Two identical supports, one behind the other, carry a solar panel across the top of a toy rover's gear box; 60,000 are needed a year. Heights count from the top of the box lid and widths from its centreline. The lid is 2 mm thick and has a crosswise slot 10 mm long for each support. The box's two side walls, 2 mm thick with inner faces at 16.5 mm, stick up 2.5 mm through the lid. The panel is 53 mm wide and 3 mm thick; it lies on 1.2 mm foam tape whose underside is at 4.5 mm, and it should be kept from sliding sideways. A palm on top puts up to 10 N on each support. Assembly is by hand, without glue.

The support is a flat bar on edge, so 2 mm plywood cut by laser is enough. Its top edge is at 4.5 mm, where the tape lies.

A 10 mm tab enters the lid and sets the position. Two laps, open downward, straddle the side walls. They taper from 2.12 to 1.92 mm, so they wedge on a 2 mm wall even if the sheet runs a little thin.

Above each lap only 2 mm of wood is left, and this is the weakest section. A palm meets the raised ends first: 5 N at 10.8 mm from the wall is 54 N mm, and 54/1.33 = 41 MPa, which has to be tested.

At the ends, horns 4.2 mm wide stand 54.4 mm apart and leave 0.7 mm on each side of the panel. They rise to 11.5 mm, which is 2.8 mm above its face, and have rounded tops.

The model, in CadQuery:

```python
"""Panel bearer. Heights run along Y and count from 39.5 mm below the top of the box lid."""

import cadquery as cq

PLY = 2.0  # bodywork
RELIEF = 0.12  # sheet varies, so a slot is this much wider than the sheet in it
GRIP = 0.08
LEAD_IN = 0.3  # on tenons, dowels and the mouths of slots
BOX_HALF = 18.5
BOX_H = 37.5
BOX_INNER = BOX_HALF - PLY
TRAY_H = 42
BEARER_TAB = 5
HORN_Y, HORN_WIDTH, HORN_TOP = 27.2, 4.2, 51


def about_y(half):
    return half + [(-x, y) for x, y in reversed(half)]


def plate(points):
    return cq.Workplane("XY").polyline(points).close().extrude(PLY)


def lap(x0, y0, x1, y1):
    """A slot that wedges on a sheet's thickness, whether that is a little over or under."""
    w = (x1 - x0) / 2
    root, mouth = w - GRIP / 2, w + RELIEF / 2
    points = about_y([(mouth + LEAD_IN, y0), (mouth, y0 + LEAD_IN), (root, y1)])
    return plate(points).translate(((x0 + x1) / 2, 0, 0))


def both(span):
    """A span on each side of the middle."""
    return span, (-span[1], -span[0])


foot, outer = BOX_H + PLY, HORN_Y + HORN_WIDTH
piece = (
    plate(about_y([(outer - 3, foot), (outer, foot + 3), (outer, HORN_TOP), (HORN_Y, HORN_TOP), (HORN_Y, TRAY_H + PLY)]))
    .edges("|Z").edges(">Y").fillet(2)
)

# A tenon with a lead-in on its lower end
tenon = plate(about_y([(BEARER_TAB - LEAD_IN, BOX_H), (BEARER_TAB, BOX_H + LEAD_IN), (BEARER_TAB, foot)]))
piece = piece.union(tenon)

for a, b in both((BOX_INNER, BOX_HALF)):
    piece = piece.cut(lap(a, foot, b, TRAY_H))

result = piece
```
